A camera pod rises and sinks 30 mm on a pair of rods. Please design the rod; we use 40 a year.

Datum: the underside of the lifting yoke, on the rod's axis, with the pod up. The yoke is 6 mm thick, and an M4 x 12 button-head screw comes down through it. Two plain bushes with PTFE lining, 8.06 mm bore and 10 mm long, stand fixed below: one from 36 to 46 mm under the datum, the other from 58 to 68 mm. The rod must stay in both over the whole stroke. The chassis floor is 119 mm under the datum with the pod up, and 89 mm with it down.

If the crawler drives its pod into a pipe, each rod takes up to 90 N sideways at the yoke. Dust and damp get in.

Two limits set the length. With the pod up, the rod must reach past the lower bush's end at 68 mm; with it down, it must stay off the floor at 89 mm. I take 70 mm, which leaves 2 mm beyond the bush and 19 mm above the floor.

The bushes ask for 8 mm, and that is strong enough: 90 N at 36 mm is 3.2 N m, which on a section modulus of 50 mm³ gives 64 MPa. It bends by about 0.06 mm.

Ground, hardened and chromed shafting comes with the surface that lined bushes need, and the chrome resists damp. The shop only cuts it to length, taps the upper end and chamfers the lower one. The M4 thread is 8 mm deep in a 10 mm hole, since the screw reaches 6 mm past the yoke. The end seats flat on the yoke, with no shoulder to turn.

A square lower end would cut the bushes' lining with its hard edge as the rod goes in. So this end has a chamfer 1 mm long, at 30° to the axis, with its edges polished smooth. The full 8 mm then reaches down to 69 mm, still 1 mm beyond the lower bush.

The model, in FreeCAD:

```python
"""Guide rod."""

import FreeCAD as App
import Part
from FreeCAD import Vector

ROD_LENGTH = 70
GUIDE_ROD_D = 8
LEAD_IN = (0.58, 1)  # the lower end's chamfer, across and along the axis: 30 degrees, with its edges polished smooth

# A tapped hole, M4. A blind one ends in the drill's point.
tap = 4
pitch = 0.7
tap_depth = 8
depth = 10

r = GUIDE_ROD_D / 2
lead_in = Part.makeCone(r - LEAD_IN[0], r, LEAD_IN[1], Vector(0, 0, -ROD_LENGTH))
shank = Part.makeCylinder(r, ROD_LENGTH - LEAD_IN[1], Vector(0, 0, LEAD_IN[1] - ROD_LENGTH))
rod = shank.fuse(lead_in).removeSplitter()

drill_r = (tap - pitch) / 2
point = 0.6 * drill_r
thread = Part.makeCylinder(tap / 2, tap_depth, Vector(0, 0, -tap_depth))
drill = Part.makeCylinder(drill_r, depth, Vector(0, 0, -depth))
drill_point = Part.makeCone(0, drill_r, point, Vector(0, 0, -depth - point))
hole = thread.multiFuse([drill, drill_point]).removeSplitter()

result = rod.cut(hole).removeSplitter()
Part.show(result)
```
